In an air-line lubricator, oil has to get from the bottom of the bowl up into the housing. The housing's ceiling has a socket 8 mm deep, 4 mm wide at its mouth and tapering from about 3.8 to 3.6 mm inside; a passage goes on from there, narrowing from 2.6 to 2.1 mm. At the lower end a strainer 8 mm long, with a 3.7 mm bore, takes in 4 mm of whatever carries it. Below it the bowl's sloping floor comes up to 74 mm under the ceiling, and the strainer should come close without touching. The suction is only about 11 mbar, so no air may leak in at the top. Mineral oil, 0 to 45 °C, 50,000 pieces a year, pushed in by hand.

A plain length of extruded polyurethane tube does this with no tool of its own: it is simply cut to 77 mm. Eight millimetres go into the socket and 69 hang below the ceiling. With 4 mm of strainer beyond the tube's end, the foot stands at 73 mm, 1 mm off the floor, so little oil is left behind.

The outside is 4 mm. Being soft, the tube squeezes into the 3.6 mm socket and the strainer's 3.7 mm bore, which seals the top against air and holds both joints without clips or glue.

The wall is 0.75 mm and leaves a 2.5 mm bore, which narrows to about 1.8 mm where the socket squeezes it, still plenty for oil that is used drop by drop. Polyurethane stands mineral oil.

CAD program (build123d, mm):

```python
"""Suction tube."""

from build123d import *

TUBE_D = 4
TUBE_WALL = 0.75
TUBE_L = 77


def revolved(profile, plane=Plane.XY, mode=Mode.ADD):
    """Revolves (radius, height) points about the plane's normal; a third number rounds that corner."""
    with BuildSketch(Plane(plane.origin, plane.x_dir, -plane.y_dir)) as section:
        Polygon(*[point[:2] for point in profile], align=None)
        for r, z, radius in (point for point in profile if len(point) == 3):
            fillet(section.vertices().sort_by_distance((r, z))[0], radius)
    revolve(section.sketch, Axis(plane.origin, plane.z_dir), mode=mode)


d = TUBE_D
bore = TUBE_D - 2 * TUBE_WALL
length = TUBE_L

with BuildPart() as piece:
    revolved([(bore / 2, 0), (d / 2, 0), (d / 2, length), (bore / 2, length)])

result = piece.part
```
